- Armour guard on the outer side of a toy robot's right forearm. Needed: 100,000 a year.
- All places in mm from the shoulder's axis and the arm's middle plane, with the arm hanging.
- The arm's outer face is flat, 13.8 out, on a 1.2 wall. It has two 3 mm holes: one 3 forward and 48 down, the other 24 forward and 64 down.
- The elbow is bent. The upper arm's front is 18 forward down to 34 down; from there the edge runs to 28 forward, 50 down, and on along the forearm to 54.5 forward, 58.5 down.
- The guard should also cover the crook of the elbow from the front.
- Outward it must stay within 48, where the wing above it ends.
- Children grip the arm here, and the toy falls from 0.9 m.

The guard is a hollow cup, open toward the arm, so that it looks massive and weighs little. It is injection moulded in ABS with a 1.2 mm wall. The sides shrink from about 60 mm at the arm to under 30 mm at the outer face, 36 mm out; that taper lets the cup draw outward without slides.

Two pegs, 2.84 mm across, go into the arm's holes and set the angle. Behind each peg a cross of ribs stands on the arm's face, with 0.08 mm left for cement, and runs out to the guard's wall. A grip on the guard is then carried by the crosses and not by the thin rim, which stays 0.2 mm off the arm.

Round posts would be too weak for that. A push down and back on the guard's outer end has a 22 mm lever, and on that side the rim hangs past the arm's edge and gives no support. Two cemented 4 mm feet have a section modulus of 2 × 6.3 mm³, and yield (ABS, 40 MPa) at 23 N; a child pushes harder. Solid posts would also be up to 4.4 mm thick where they meet the 1.2 mm wall, and leave sink marks outside. The ribs are 0.6 mm thick at the arm and 0.8 mm at the wall, two thirds of its thickness, so that they leave no marks. Up to 21 mm deep, they have only 0.25° of draft, so the mould is polished along them. One rib runs along the line through the pegs, 5 mm each way; the other runs square to it, from 7 mm below the peg to 10 mm above. Both are cemented to the arm's face. The longer ribs alone have 2 × 29 mm³, enough for 105 N. The pegs are the tips of the crosses and have their section: a round peg in front of such thin ribs would lock the mould's core.

A lobe reaches inward over the crook of the elbow, to 2.5 mm from the arm's middle plane. It starts 18.5 mm forward, just ahead of the upper arm. Five ribs on its front, and three studs inside a raised rim on the outer face, are moulded ornament. The studs end 37.7 mm out.

The part in CadQuery (millimetres):

```python
"""Right forearm fin."""

import math
import cadquery as cq

COVER = 1.2
BOND = 0.08
FAR = 70
PEG_D = 3


def box(u0, u1, v0, v1, radius=0):
    return [(u0, v0, radius), (u1, v0, radius), (u1, v1, radius), (u0, v1, radius)]


SIDE = cq.Plane.named("YZ")
ARM_W = 13.8
FIN_FOOT = ARM_W + 0.2
FIN = [  # x, then six corners: rear top, front top, wrist top, wrist bottom, elbow, rear
    (1, 13.5, -36, -20.5, -26.5, -49.5, -62, -47.5, -90, -2, -74, 14.5, -54),
    (FIN_FOOT, 12.5, -36.7, -19.5, -28, -48, -63, -46, -88, -2, -72, 13.5, -54),
    (25, 11.5, -37.5, -10, -36.5, -35, -64, -31, -76, -1, -66.5, 12.5, -52),
    (36, 10.5, -38.7, -3, -39.5, -17, -56, -12.5, -65, 2, -59.5, 11.5, -48),
]
FIN_LOBE, FIN_LOBE_DEPTH = [(2.5, -46.5, 2.5), (2.5, -37.5, 7), (9, -31.3, 9), (FIN_FOOT + 1, -30.5, 0), (FIN_FOOT + 1, -48.5, 0)], 18.5  # over the forearm, in x and z
FIN_RIBS, FIN_RIM = (-35.5, -38, -40.5, -43, -45.5), (0.7, 1.9, 0.8)  # the rim round its studs: from and to how far in, and its height
FIN_STUDS, FIN_PEGS = [(6, -44), (0.5, -49.5), (-5.5, -55.5)], [(-3, -48), (-24, -64)]
FIN_FEET, FEET_DRAFT = [box(-5, 5, -0.3, 0.3), box(-0.3, 0.3, -7, 10)], 0.25  # the cross of ribs at each peg: along the line through both pegs, and square to it


def slope(angle):
    return math.tan(math.radians(angle))


def sides(corners):
    """The direction of each side, and 1 or -1 as the outline runs to the left or the right."""
    points = [cq.Vector(c[0], c[1]) for c in corners]
    pairs = list(zip(points, points[1:] + points[:1]))
    return [(b - a).normalized() for a, b in pairs], math.copysign(1, sum(a.cross(b).z for a, b in pairs))


def inset(corners, by):
    """The outline moved inward, by one amount or by one for each side."""
    ways, hand = sides(corners)
    by = by if isinstance(by, list) else [by] * len(corners)
    moved = []
    for k, (u, v, r) in enumerate(corners):
        turn = ways[k - 1].cross(ways[k]).z * hand
        shift = (ways[k] * by[k - 1] - ways[k - 1] * by[k]) / turn
        moved.append((u + shift.x, v + shift.y, r and max(r - math.copysign(1, turn) * by[k], 0.3)))
    return moved


def outline(corners, origin, u, v, blended=False):
    """A closed wire of lines and corner arcs, in the plane of u and v. Blended: with parabolas for the arcs."""
    ways, _ = sides(corners)
    count = len(corners)
    half = [ways[k - 1].getAngle(ways[k]) / 2 for k in range(count)]
    back = [c[2] * math.tan(h) for c, h in zip(corners, half)]
    room = [0.94 * math.dist(corners[k][:2], corners[(k + 1) % count][:2]) / max(back[k] + back[(k + 1) % count], 1e-9) for k in range(count)]
    runs = []
    for k, c in enumerate(corners):
        at, cut = cq.Vector(c[0], c[1]), back[k] * min(1, room[k - 1], room[k])
        middle = at if blended else at + (ways[k] - ways[k - 1]).normalized() * (cut * math.tan(half[k] / 2))
        run = [at - ways[k - 1] * cut, middle, at + ways[k] * cut] if cut else [at]
        runs.append([origin + u * p.x + v * p.y for p in run])
    edges = []
    for run, following in zip(runs, runs[1:] + runs[:1]):
        if len(run) > 1:
            edges.append(cq.Edge.makeBezier(run) if blended else cq.Edge.makeThreePointArc(*run))
        edges.append(cq.Edge.makeLine(run[-1], following[0]))
    return cq.Wire.assembleEdges(edges)


def pad(plane, corners, z0, z1, draft, at):
    """The outline extruded from z0 to z1, narrowing by its draft. It has its true size at the height named."""
    wires = [outline(inset(corners, (z - at) * slope(draft)), plane.origin + plane.zDir * z, plane.xDir, plane.yDir) for z in (z0, z1)]
    return cq.Workplane(obj=cq.Solid.makeLoft(wires, True))


def turned(origin, axis, seam, profile):
    """The profile (radius, height) revolved about the axis."""
    origin, axis, seam = cq.Vector(origin), cq.Vector(axis), cq.Vector(seam)
    face = cq.Face.makeFromWires(outline(profile, origin, seam, axis))
    return cq.Workplane(obj=cq.Solid.revolve(face, 360.0, origin, origin + axis))


def eased(rows, count, short=(0, 0)):
    """Rows at even steps, on curves through the given ones that never overshoot them. They stop so far short of the ends."""
    steps = [b[0] - a[0] for a, b in zip(rows, rows[1:])]
    rates = [[(v - u) / h for u, v in zip(a, b)] for a, b, h in zip(rows, rows[1:], steps)]
    slopes = [rates[0], *([2 * p * q / (p + q) if p * q > 0 else 0 for p, q in zip(a, b)] for a, b in zip(rates, rates[1:])), rates[-1]]
    out = []
    for i in range(count):
        s, k = short[0] + i * (sum(steps) - sum(short)) / (count - 1), 0
        while k < len(steps) - 1 and s > steps[k]:
            s, k = s - steps[k], k + 1
        t, h = s / steps[k], steps[k]
        out.append([(1 + 2 * t) * (1 - t) ** 2 * a + t * (1 - t) ** 2 * h * p + t * t * (3 - 2 * t) * b + t * t * (t - 1) * h * q for a, b, p, q in zip(rows[k], rows[k + 1], slopes[k], slopes[k + 1])])
    return out


def fin(wall=0):
    """A flowing loft through the fin's sections. With wall: the room inside it, which runs past the open end at the arm."""
    rows = eased(FIN, 18, (-2 if wall else 0, wall))
    places = [row[0] for row in rows]
    cuts = [[(y, z, 6) for y, z in zip(row[1::2], row[2::2])] for row in rows]
    wires, last = [], len(rows) - 1
    for k, corners in enumerate(cuts):
        a, b = max(k - 1, 0), min(k + 1, last)
        drift = [cq.Vector(q[0] - p[0], q[1] - p[1]) / (places[b] - places[a]) for p, q in zip(cuts[a], cuts[b])]
        walls = [wall * min(math.hypot(1, way.cross(drift[j] + drift[(j + 1) % len(drift)]).z / 2), 2) for j, way in enumerate(sides(corners)[0])]
        wires.append(outline(inset(corners, walls), SIDE.zDir * places[k], SIDE.xDir, SIDE.yDir, blended=True))
    return cq.Workplane(obj=cq.Solid.makeLoft(wires, False))


def fin_opening():
    """All that lies inside the arm's outer face, but for the lobe."""
    lobe = (
        cq.Workplane("XZ")
        .workplane(offset=FIN_LOBE_DEPTH)
        .polyline([(x, z) for x, z, _ in FIN_LOBE])
        .close()
        .extrude(FAR - FIN_LOBE_DEPTH)
    )
    for x, z, radius in FIN_LOBE:
        if radius:
            corner = cq.selectors.NearestToPointSelector((x, -(FIN_LOBE_DEPTH + FAR) / 2, z))
            lobe = lobe.edges(corner).fillet(radius)
    return cq.Workplane("YZ", origin=(FIN_FOOT, 0, 0)).rect(1000, 1000).extrude(-200).cut(lobe)


guard = fin()

lifted = guard.translate((0, -0.5, 0))
for z in FIN_RIBS:
    rib = (
        cq.Workplane("XZ")
        .workplane(offset=10)
        .polyline([(0, z - 0.7), (19, z - 0.4), (19, z + 0.4), (0, z + 0.7)])
        .close()
        .extrude(FAR - 10)
    )
    guard = guard.union(rib.intersect(lifted))

x, *face = FIN[-1]
for spot in FIN_STUDS:
    stud = turned((x, *spot), (1, 0, 0), (0, 1, 0), [(0, -0.5, 0), (2, -0.5, 0), (1.8, 1.6, 1.5), (0, 1.7, 0)])
    guard = guard.union(stud)

outer, inner, high = FIN_RIM
face = [(y, z, 6) for y, z in zip(face[::2], face[1::2])]
rim = pad(SIDE, inset(face, outer), x - 0.5, x + high, draft=5, at=x).cut(
    pad(SIDE, inset(face, inner), x - 1, x + 2 * high, draft=-5, at=x)
)
guard = guard.union(rim).cut(fin(COVER)).cut(fin_opening())

# the pegs are the tips of the crosses, so that the mould's core can leave
upper, lower = [cq.Vector(0, y, z) for y, z in FIN_PEGS]
round_pegs = (
    cq.Workplane("YZ", origin=(ARM_W + BOND, 0, 0))
    .rect(1000, 1000)
    .pushPoints(FIN_PEGS)
    .circle(PEG_D / 2 - BOND)
    .extrude(-200)
)
core = fin(COVER / 2)
for at in (upper, lower):
    plane = cq.Plane(at, (upper - lower).normalized(), SIDE.zDir)
    for bar in FIN_FEET:
        peg = pad(plane, bar, ARM_W - 3, 40, draft=-FEET_DRAFT, at=ARM_W + BOND).cut(round_pegs)
        # ended inside the wall that it stands on
        guard = guard.union(peg.intersect(core))

result = guard.mirror("YZ")
```
